Crossbars under a drone's tank end at its sloping legs, and this fitting makes each joint; at four per craft that is 480 a year. Take the bar's end and axis as datum. The bar is a 30 x 2 mm tube, crossed by an M5 bolt 10 mm inboard of its end. The leg, a 35 mm tube leaning 16 degrees from square to the bar, passes 21 mm outboard of the end, its axis 31.5 mm to one side of the bar's. A hollowed seat 28 wide, 36 long in the leg's direction and 3 mm thick at its thinnest, lies between leg and fitting. An M8 x 45 screw runs through fitting and seat into a threaded insert in the leg, at right angles to the M5 bolt. A 2 g landing loads the joint with about 500 N. The bar's end should be shut against spray.

The M8 screw needs a firm preload, and a thin tube would crush under it. So the fitting is part socket, part solid: turned from 36 mm 6061-T6 bar, 68 long, with a 30.1 mm bore 22 deep and 46 mm of solid metal beyond. The solid part also closes the bar's end.

A flat is milled 11 mm from the axis, which is 31.5 less the leg's 17.5 and the seat's 3. It is 28.5 wide across the bar and gives the seat a flat bearing round the screw; the seat, 36 long, stands over it by about 3 mm at each end. The screw clamps 27 mm of solid aluminium between this flat and a shallow 14 mm seat for its head, leaving 15 mm of its length for the leg.

The M5 hole lies near the middle of the bar's socket and is square to the M8 hole, so both are drilled in one jig. At 500 N, the 31 mm between the two fasteners gives 15.5 N m of bending, and the leg's 31.5 mm offset adds up to 16 N m of twist about the bar. The M5 bolt holds that twist with about 560 N at each wall of the bar, which is 56 MPa on 2 mm of 6061-T6 that yields near 275 MPa.

CAD program (FreeCAD, mm):

```python
"""Crossbar sleeve. x runs along the bar's axis from the bar's middle, so that the bar's end lies at x = 284; the leg is toward +y."""

import math
import FreeCAD as App
import Part
from FreeCAD import Vector


def polar(radius, degrees):
    return radius * math.cos(math.radians(degrees)), radius * math.sin(math.radians(degrees))


DOWN = Vector(0, 0, -1)
AFT = Vector(0, 1, 0)
FORE = Vector(0, -1, 0)
CLEAR = {3: 3.4, 4: 4.5, 5: 5.5, 6: 6.6, 8: 8.4, 10: 10.5}
LEG_D = 35
LEG_TOP = Vector(214, 190, 659.5)
SKID = Vector(402, 345, 26)
BAR_Z = 345
BAR_END = 284
BAR_BOLT_X = 274
SLEEVE_FLAT = 11
SLEEVE_FLAT_X = 286
LEG_SCREW_SEAT = 16
LEG_SEAT = (28, 36, 3, 8)  # a hollowed seat beds each sleeve on its leg, so that the M8 screw keeps its preload: width, length, web and height
LEG_RAKE = math.degrees(math.atan2(SKID.y - LEG_TOP.y, LEG_TOP.z - SKID.z))
BAR_REACH = polar(LEG_D / 2 + LEG_SEAT[2] + SLEEVE_FLAT, LEG_RAKE)
LEG_AT_BAR = LEG_TOP + (SKID - LEG_TOP) * ((LEG_TOP.z - BAR_Z - BAR_REACH[1]) / (LEG_TOP.z - SKID.z))
BAR_SLEEVE_PROFILE = [(15.55, 262), (17.5, 262), (18, 262.5), (18, 328), (16, 330), (0, 330), (0, BAR_END), (15.05, BAR_END), (15.05, 262.5)]
OVERRUN = 1  # the cutters start and end clear of the surface


def turn(profile):
    """Revolves corners (radius, height) about x."""
    points = [Vector(height, radius, 0) for radius, height in profile]
    face = Part.Face(Part.makePolygon(points + points[:1]))
    return face.revolve(Vector(0, 0, 0), Vector(1, 0, 0), 360)


sleeve = turn(BAR_SLEEVE_PROFILE)
flat = Part.makeBox(340 - SLEEVE_FLAT_X, 20 - SLEEVE_FLAT, 40, Vector(SLEEVE_FLAT_X, SLEEVE_FLAT, -20))
sleeve = sleeve.cut(flat)

leg_screw = Part.makeCylinder(CLEAR[8] / 2, SLEEVE_FLAT + 18 + 2 * OVERRUN, Vector(LEG_AT_BAR.x, SLEEVE_FLAT + OVERRUN, 0), FORE)
bar_bolt = Part.makeCylinder(5.2 / 2, 36 + 2 * OVERRUN, Vector(BAR_BOLT_X, 0, 18 + OVERRUN), DOWN)
screw_seat = Part.makeCylinder(14 / 2, 18 - LEG_SCREW_SEAT + OVERRUN, Vector(LEG_AT_BAR.x, -18 - OVERRUN, 0), AFT)
for cutter in (leg_screw, bar_bolt, screw_seat):
    sleeve = sleeve.cut(cutter)

result = sleeve.removeSplitter()
Part.show(result)
```
